This case closes the back of a robot's forearm roll drive and carries its motor. Datum: roll axis at the joint with the elbow housing; b is distance back from there, y and z across, mm.
- Joint: flange sealant, and five M6 from the housing at (−102, −20), (−102, 22), (−64, 66), (46, 78), (87, −24).
- Reducer: its Ø112 spigot stands 4 into the case.
- Gear: Ø94 on the axis, b 11 to 23. Pinion: Ø48 at y −69, b 10 to 24.
- Motor: face at b 44, y −69; Ø50 pilot, four M4 on Ø70, 60 square, 135 long, 1.7 kg, sealed flange.
- A Ø45 pipe turns on the axis and ends at b 50; seal 45 × 58 × 7. Cables enter it from behind.
- Grease is changed from outside.
- Load: the motor at 5 g, about 85 N.
- It rides on the elbow, so mass counts. 400 a year.

The load is small and the shape is not: a sealed gear room in front, an open motor room behind, and a wall between them. That is a casting. A356 keeps it light on the elbow, and sand patterns suit 400 a year. It is cast joint face up with two cores. The motor room's walls are 6 mm, and 12 at the back.

Round the gear room, solid metal would be too heavy: about 40 mm thick above, 45 at the +y side and 55 under the pinion. So three pockets go in above and at the side, 29 mm deep from the joint face, and the housing covers them. They leave at least 6 mm of metal at the outside and round the gear room, the reducer's seat, the screws and the ports, and save about 0.4 kg. Under the pinion the housing doesn't cover the whole face, so there the motor room's core runs forward instead, to 6 mm from the joint, and saves another 0.2 kg.

The dividing wall is 15 mm thick. It holds the motor's pilot and threads on one side and the pipe's seal on the other. The gears need their axes 69 mm apart, so I cut the reducer's seat, the seal's seat and the motor's pilot all from the joint face, in one holding. The gear room clears both sets of teeth by 4 mm.

The motor room stays open at the back, for the motor to slide in and the cables to pass. Two threaded ports reach the gear room from the side and the top.

Thick and thin meet around the dividing wall, where small voids may form. The first castings should be X-rayed. The lip under the motor would be worse: with a core that stopped at b 134, its last 40 mm would be solid, up to 54 × 49, and the 6 mm walls couldn't feed them as they set. So the motor room's core runs on into the lip, to b 155. The last 19 mm are still solid, up to 48 × 32, and a chill in the mould at the tip makes them set first. The X-rays should take in the tip too.

The part in FreeCAD (millimetres):

```python
"""J4 gear case. x runs forward along the roll axis and the joint face is at x = 210, so b = 210 - x."""

import math
import FreeCAD as App
import Part
from FreeCAD import Vector

PITCH = {4: 0.7, 6: 1.0, 8: 1.25}
LEAD = 0.5  # lead-in chamfer
DRAFT = 1.5


def polar(radius, angle, at=(0, 0)):
    return at[0] + radius * math.cos(math.radians(angle)), at[1] + radius * math.sin(math.radians(angle))


def circle_of(count, pcd, start=0, at=(0, 0)):
    return [polar(pcd / 2, start + k * 360 / count, at) for k in range(count)]


def oblong(u0, u1, v0, v1, r):
    """A rectangle with round corners, as the circles of an outline."""
    return [(u0 + r, v0 + r, r), (u1 - r, v0 + r, r), (u1 - r, v1 - r, r), (u0 + r, v1 - r, r)]


X, Y, Z = Vector(1, 0, 0), Vector(0, 1, 0), Vector(0, 0, 1)
ROLL_MOTOR_PILOT, ROLL_MOTOR_PCD, ROLL_MOTOR_FLANGE = 50, 70, 6
BARREL_BACK = 210
LOBE_FRONT = 225
GEAR_CASE = [(88, -109, 52, -54, 64, 3.6), (100, -111, 68, -60, 79, 3.4), (130, -113, 86, -62, 88, 3.2), (170, -114, 94, -63, 91, 3.2), (BARREL_BACK, -115, 98, -64, 93, 3.2)]  # x, y0, y1, z0, z1, fullness
GEAR_CASE_BEAK = [(36, -92, -52, -50, -40, 3), (55, -96, -48, -68, -36, 3), (76, -99, -45, -82, -33, 3.4), (130, -104, -44, -83, -30, 3.4), (BARREL_BACK, -108, -42, -85, -28, 3.4)]
GEAR_CASE_WALL, MOTOR_WELL = 6, oblong(-102, 36, -34, 34, 10)
# The motor room's core runs back into the beak and forward under the pinion; the beak's tip stays solid, and a chill in the mould sets it first
GEAR_CASE_BEAK_ROOM = [(55, -89, -55, -59, -42, 3), (76, -93, -51, -75, -40, 3.4), (130, -98, -50, -77, -40, 3.4), (BARREL_BACK - GEAR_CASE_WALL, -101, -48, -78, -40, 3.4)]
GEAR_CASE_POCKETS = [  # outlines at the joint face; the hollows go round screws and the reducer's seat, and the ports pass between the pockets
    [(68, 15, 5), (84, 15, 5), (62, 52, 18), (46, 78, -9), (25, 77, 8), (-9, 80, 5), (-9, 69, 5), (0, 0, -63)],
    [(-39, 58, 5), (-39, 80, 5), (-48, 79, 6), (-64, 66, -9), (-85, 60, 10), (-98, 39, 7)],
    [(70, -15, 5), (57, -43, 6), (70, -37, 8)],
]
J4_PILOT = 112
J4_MOTOR_X = 166
J4_WALL = 181
J4_BACK = 206
J4_GEAR_TEETH, J4_PINION_TEETH = 92, 46  # module 1
J4_MOTOR_AT = (-(J4_GEAR_TEETH + J4_PINION_TEETH) / 2, 0)
J4_CHAMBER = [(*J4_MOTOR_AT, 28), (0, 0, 51)]
J4_PIPE_SEAL_BORE, J4_PIPE_SEAL_D, J4_PIPE_SEAL_WIDTH = 45, 58, 7
J4_MOTOR_SCREWS = circle_of(4, ROLL_MOTOR_PCD, 45, J4_MOTOR_AT)
GEAR_CASE_SCREWS = [(-102, -20), (-102, 22), (-64, 66), (46, 78), (87, -24)]
GEAR_CASE_PORTS = [(Vector(193, 94, 0), -Y, 46), (Vector(193, -24, 89), -Z, 47)]  # mouth, way in, depth
PORT_FACE = (13, 5)


def outline(circles, x, grow=0):
    """The wire at x that runs anticlockwise round circles (y, z, r); a negative r is a hollow."""
    circles = [(u, v, r + grow) for u, v, r in circles]
    normals = [math.degrees(math.atan2(b[1] - a[1], b[0] - a[0]) - math.acos((a[2] - b[2]) / math.dist(a[:2], b[:2]))) for a, b in zip(circles, circles[1:] + circles[:1])]
    edges = []
    for k, (*centre, r) in enumerate(circles):
        come, go, (*after, r_after) = normals[k - 1], normals[k], circles[(k + 1) % len(circles)]
        turn = (go - come) % 360 if r > 0 else -((come - go) % 360)
        start, middle, end = (Vector(x, *polar(r, come + turn * part, centre)) for part in (0, 0.5, 1))
        edges.append(Part.Arc(start, middle, end).toShape())
        edges.append(Part.LineSegment(end, Vector(x, *polar(r_after, go, after))).toShape())
    return Part.Wire(edges)


def slab(circles, start, end, draft):
    """A solid between outlines at start and end; it narrows toward the end."""
    less = abs(end - start) * math.tan(math.radians(draft))
    return Part.makeLoft([outline(circles, start), outline(circles, end, -less)], True, True)


def bore(d, start, end, at=(0, 0), lead=0):
    """A round seat from its mouth at start, with a lead-in if wanted."""
    mouth, way = Vector(start, *at), X if end > start else -X
    seat = Part.makeCylinder(d / 2, abs(end - start), mouth, way)
    if lead:
        seat = seat.fuse(Part.makeCone(d / 2 + lead, d / 2, lead, mouth, way))
    return seat


def tapped(d, length, grip, at, way):
    """A tapped hole for a screw that clamps grip; the thread is plain, at its major diameter."""
    depth = math.ceil(length - grip + 1.5 * PITCH[d])
    core, drill_depth = round(d - PITCH[d], 1) / 2, depth + 2 * PITCH[d]
    thread = Part.makeCylinder(d / 2, depth, at, way)
    drill = Part.makeCylinder(core, drill_depth, at, way)
    tip = Part.makeCone(core, 0, core * math.tan(math.radians(20)), at + way * drill_depth, way)
    return thread.fuse(drill).fuse(tip)


def port(at, way, depth, d=8, thread=11):
    """A tapped port with its spot face."""
    face_d, stock = PORT_FACE
    face = Part.makeCylinder(face_d / 2, stock, at - way * stock, way)
    mouth = Part.makeCylinder(d / 2, thread, at, way)
    drill = Part.makeCylinder(round(d - PITCH[d], 1) / 2, depth, at, way)
    return face.fuse(mouth).fuse(drill)


def spline(points, first, last):
    """A smooth cubic through points at parameters 0, 1, 2..., with the given derivatives at its ends."""
    n = len(points) - 1
    slopes, factors = [first], [0]
    for i in range(1, n):
        factors.append(1 / (4 - factors[-1]))
        slopes.append(((points[i + 1] - points[i - 1]) * 3 - slopes[-1]) * factors[-1])
    slopes.append(last)
    for i in range(n - 1, 0, -1):
        slopes[i] = slopes[i] - slopes[i + 1] * factors[i]
    third = 1 / 3
    poles = [points[0], points[0] + first * third]
    for i in range(1, n):
        poles.append((points[i] + slopes[i] * third) * 2 - (points[i + 1] - slopes[i + 1] * third))
    poles += [points[n] - last * third, points[n]]
    curve = Part.BSplineCurve()
    curve.buildFromPolesMultsKnots(poles, [4] + [1] * (n - 1) + [4], [float(k) for k in range(n + 1)], False, 3)
    return curve.toShape()


def rounded_section(x, y0, y1, z0, z1, n, mid):
    """A full, rounded section across X: n is 2 for an ellipse, 6 nearly square."""
    y, half, edges = (y0 + y1) / 2, (y1 - y0) / 2, []
    for high in (z1 - mid, z0 - mid):
        turns = [k * math.pi / 400 for k in range(401)]
        rise = [abs(math.sin(t)) ** (2 / n) if 0 < k < 400 else 0 for k, t in enumerate(turns)]
        fine = [Vector(x, y + half * math.copysign(abs(math.cos(t)) ** (2 / n), math.cos(t)), mid + high * r) for t, r in zip(turns, rise)]
        run = [0]
        for a, b in zip(fine, fine[1:]):
            run.append(run[-1] + (b - a).Length)
        points, i = [fine[0]], 0
        for k in range(1, 16):
            s = run[-1] * k / 16
            while run[i + 1] <= s:
                i += 1
            points.append(fine[i] + (fine[i + 1] - fine[i]) * ((s - run[i]) / (run[i + 1] - run[i])))
        points.append(fine[-1])
        way = Vector(0, 0, math.copysign(run[-1] / 16, high))
        edges.append(spline(points, way, -way))
    return Part.Wire(edges)


def eased(rows, count):
    """Rows at even steps, on curves that pass through the given ones and never overshoot them."""
    steps = [math.hypot(b[0] - a[0], max(abs(v - u) for u, v in zip(a[1:5], b[1:5]))) for a, b in zip(rows, rows[1:])]
    rates = [[(v - u) / h for u, v in zip(a, b)] for a, b, h in zip(rows, rows[1:], steps)]
    slopes = [rates[0], *([2 * p * q / (p + q) if p * q > 0 else 0 for p, q in zip(a, b)] for a, b in zip(rates, rates[1:])), rates[-1]]
    out = []
    for i in range(count):
        s, k = i * sum(steps) / (count - 1), 0
        while k < len(steps) - 1 and s > steps[k]:
            s, k = s - steps[k], k + 1
        t, h = s / steps[k], steps[k]
        out.append([(1 + 2 * t) * (1 - t) ** 2 * a + t * (1 - t) ** 2 * h * p + t * t * (3 - 2 * t) * b + t * t * (t - 1) * h * q for a, b, p, q in zip(rows[k], rows[k + 1], slopes[k], slopes[k + 1])])
    return out


def body(rows, wall=0, mid=0, count=12):
    """A smooth solid through rows, widest at mid (or halfway, if None); with wall, the room inside it."""
    near = [(rows[max(k - 1, 0)], rows[min(k + 1, len(rows) - 1)]) for k in range(len(rows))]
    rows = [(r[0], *(r[i] + wall * math.hypot(1, (b[i] - a[i]) / (b[0] - a[0])) * (1 if i % 2 else -1) for i in range(1, 5)), r[5]) for r, (a, b) in zip(rows, near)]
    sections = [rounded_section(*r, (r[3] + r[4]) / 2 if mid is None else mid) for r in eased(rows, count)]
    return Part.makeLoft(sections, True, False, False, 8)


def blended(first, second, radius):
    """Two solids as one, with a fillet where they meet."""
    both = first.fuse(second).removeSplitter().Solids[0]
    old = Part.Compound(first.Edges + second.Edges)
    meeting = []
    for e in both.Edges:
        middle = Part.Vertex(e.valueAt((e.FirstParameter + e.LastParameter) / 2))
        if old.distToShape(middle)[0] > 0.01:
            meeting.append(e)
    return both.makeFillet(radius, meeting)


def gear_case_outside():
    return blended(body(GEAR_CASE), body(GEAR_CASE_BEAK, mid=None, count=24), 3)


def gear_case_rooms():
    """The motor's room, open to the back, and the gear chamber"""
    motor_room = body(GEAR_CASE[1:], GEAR_CASE_WALL)
    motor_room = motor_room.cut(Part.makeBox(BARREL_BACK + 1 - J4_MOTOR_X, 300, 300, Vector(J4_MOTOR_X, -150, -150)))
    motor_room = motor_room.fuse(body(GEAR_CASE_BEAK_ROOM, mid=None, count=24))
    well = Part.Face(outline(MOTOR_WELL, 30)).extrude(X * (J4_MOTOR_X - 30))
    motor_room = motor_room.fuse(well).removeSplitter()
    chamber = slab(J4_CHAMBER, J4_WALL, BARREL_BACK, -2)
    return motor_room, chamber


case = gear_case_outside()
for room in gear_case_rooms():
    case = case.cut(room)
for pocket in GEAR_CASE_POCKETS:
    case = case.cut(slab(pocket, BARREL_BACK, J4_WALL, DRAFT))
case = case.removeSplitter()

cutters = [
    bore(J4_PILOT, BARREL_BACK, J4_BACK - 1, lead=LEAD),
    bore(J4_PIPE_SEAL_D, J4_WALL, J4_WALL - J4_PIPE_SEAL_WIDTH, lead=LEAD),
    bore(J4_PIPE_SEAL_BORE + 3, J4_WALL, J4_MOTOR_X),
    bore(ROLL_MOTOR_PILOT, J4_MOTOR_X, J4_WALL, J4_MOTOR_AT, LEAD),
]
cutters += [tapped(6, 25, LOBE_FRONT - 2 - BARREL_BACK, Vector(BARREL_BACK, *at), -X) for at in GEAR_CASE_SCREWS]
cutters += [tapped(4, 12, ROLL_MOTOR_FLANGE, Vector(J4_MOTOR_X, *at), X) for at in J4_MOTOR_SCREWS]
cutters += [port(*p) for p in GEAR_CASE_PORTS]
for cutter in cutters:
    case = case.cut(cutter)

result = case.removeSplitter()
Part.show(result)
```
